A balancing valve's handwheel turns round a dial that must stand still, and this part holds the dial up from the valve's bonnet. The datum is the bonnet's top face, from which a hexagon rises 8 mm, 28 mm across flats and 32.3 mm across corners; a screwed collar with a bore of about 40.4 mm comes up round it and presses down at +3 with a lip open to 37.4 mm. The dial rests at +43.5, with a skirt of 36.4 mm bore, 4 mm deep, and a key 4 mm wide and 3 mm deep; the wheel's hub turns inside at up to 29.2 mm across, and its pan turns outside in a 38 mm hole. The wheel fits its spindle in four places, and zero must be settable within 5 degrees; the foot may reach about 140 °C, and 3,000 are needed a year.

Two turning parts leave a ring between 29.2 and 38 mm, so the part is a thin sleeve. It is injection moulded in PA6-GF30, with the core forming the bore and the parting at the top of the foot.

The sleeve is 37 mm across at the foot and tapers to 36.2 mm, which gives draft and fits the dial's skirt. The bore, 32.7 mm at its narrowest, clears the hexagon's corners and the hub. A slot in the top edge, 4.2 mm wide and 3.5 mm deep, takes the dial's key.

The foot is 40 mm across and 3 mm high, so the collar's lip holds it by 1.3 mm all round. Its hole is three hexagons turned 20 degrees apart. Steps of 20 degrees, combined with the wheel's 90 degree places, give every 10 degrees, so zero is never more than 5 degrees off.

At 140 °C the foot is above the 130 °C that this nylon bears lastingly. It carries little load there, but ageing is to be tested.

The model, in CadQuery:

```python
"""Counter base. The sleeve that carries the dial. Its serrated foot drops on the bonnet's hexagon, and the collar keeps it down."""

import math

import cadquery as cq

HEX_TURN = -20
SPIGOT_AF = 28
FOOT_D, FOOT_H, TUBE_D, TUBE_TIP, TUBE_TOP, TUBE_BORE, KEY_W, KEY_H = 40, 3, 37, 36.2, 43.5, 32.7, 4, 3
SERRATION_STEP = 20  # with the wheel's four places on its square, zero is set within 5 degrees
ARM_TURN = -6
DIAL_SKIRT = 4


def turned(profile):
    """A (radius, height) outline revolved about Z."""
    return cq.Workplane("XZ").polyline(profile).close().revolve(360, (0, 0), (0, 1))


low, high, bore = TUBE_D / 2, TUBE_TIP / 2, TUBE_BORE / 2
base = turned([(0, 0), (FOOT_D / 2 - 0.4, 0), (FOOT_D / 2, 0.4), (FOOT_D / 2, FOOT_H), (low, FOOT_H), (high, TUBE_TOP - DIAL_SKIRT),
               (high, TUBE_TOP), (bore + 0.4, TUBE_TOP), (bore, FOOT_H), (0, FOOT_H)])

hex_d = (SPIGOT_AF + 0.2) / math.cos(math.radians(30))
for turn in range(0, 60, SERRATION_STEP):
    base = base.cut(
        cq.Workplane("XY")
        .transformed(rotate=(0, 0, HEX_TURN - ARM_TURN + turn))
        .polygon(6, hex_d)
        .extrude(FOOT_H)
    )

base = base.cut(cq.Workplane("XY").box(6, KEY_W + 0.2, 2 * KEY_H + 1).translate((-high, 0, TUBE_TOP)))

result = base
```
